The underside of a floor-mounted robot's base needs closing before the base is anchored. Measured up from the floor, the sole has a round recess 490 mm across and 10 mm deep; above it the base opens in a square of about 404 mm with corners of 130 mm radius. Nothing may touch the floor. The closure also carries a cable holder inside the base, with a foot of 34 × 104 mm centred 120 mm behind and 67 mm to the right of the base's middle, and two M6 screws 86 mm apart across the base that reach 6 mm below the foot. It bears only the pull of the cables, the sole around it keeps splashes away, and we need 300 a year.

Only cables load this cover, so a flat disc will do: mild steel S235, laser-cut, tapped and zinc-plated, with no tool to pay for. At 488 mm across it drops into the recess with 1 mm to spare all round.

Height sets the thickness. Of the 10 mm, an M5 cap head takes 5 and the plate 4, which leaves 1 mm above the floor. The same 4 mm gives the holder's M6 screws four turns of thread, and their tips stop 4 mm above the floor.

Eight 5.5 mm holes lie on a circle of 466 mm. The base's opening reaches almost to that circle at its four corners, so the holes straddle both the axes and the diagonals. There the screws stand about 15 mm into solid metal. The sole shields the joint from splashes, so I add no gasket.

The model, in build123d:

```python
"""Base cover. The disc is drawn from its underside at Z = 0, which sits 6 mm above the floor; the seat and the bolts' plane are measured from the floor. +X is forward and +Y is left."""

import math
from collections import namedtuple
from build123d import *

CLEARANCE = {3: 3.4, 4: 4.5, 5: 5.5, 6: 6.6, 8: 9, 10: 11, 12: 13.5, 16: 17.5, 20: 22}
WAYS = {"+X": (1, 0, 0), "-X": (-1, 0, 0), "+Y": (0, 1, 0), "-Y": (0, -1, 0), "+Z": (0, 0, 1), "-Z": (0, 0, -1)}
Bolts = namedtuple("Bolts", "plane points m length grip")                           # the plane is under the heads


def facing(way, x=0, y=0, z=0):
    return Plane((x, y, z), x_dir=(0, 1, 0) if way[1] == "X" else (1, 0, 0), z_dir=WAYS[way])


def polar(radius, angle):
    return radius * math.cos(math.radians(angle)), radius * math.sin(math.radians(angle))


def circle_of(pcd, count, first=None):
    """Points on a bolt circle; without a first angle they straddle the axes."""
    first = 180 / count if first is None else first
    return [polar(pcd / 2, first + k * 360 / count) for k in range(count)]


SOLE_RECESS, BASE_COVER_D, BASE_COVER_THICK = (490, 10), 488, 4         # the sole, bolted to the floor, keeps splashes from the cover
BASE_COVER_SEAT = facing("-Z", z=SOLE_RECESS[1])
BASE_COVER_BOLTS = Bolts(BASE_COVER_SEAT.offset(BASE_COVER_THICK), circle_of(466, 8), 5, 12, BASE_COVER_THICK)
HOLDER_SCREWS = 86
BASE_CLAMP = (-120, -67)                                                                # the middle of the cable holder's foot, from the middle of the base
BASE_CLAMP_TAPS = [(BASE_CLAMP[0], BASE_CLAMP[1] + side * HOLDER_SCREWS / 2) for side in (-1, 1)]

with BuildPart() as cover:
    with BuildSketch():
        Circle(BASE_COVER_D / 2)
        for points, d in ((BASE_COVER_BOLTS.points, CLEARANCE[5]), (BASE_CLAMP_TAPS, 6)):
            with Locations(*points):
                Circle(d / 2, mode=Mode.SUBTRACT)
    extrude(amount=BASE_COVER_THICK)

result = cover.part
```
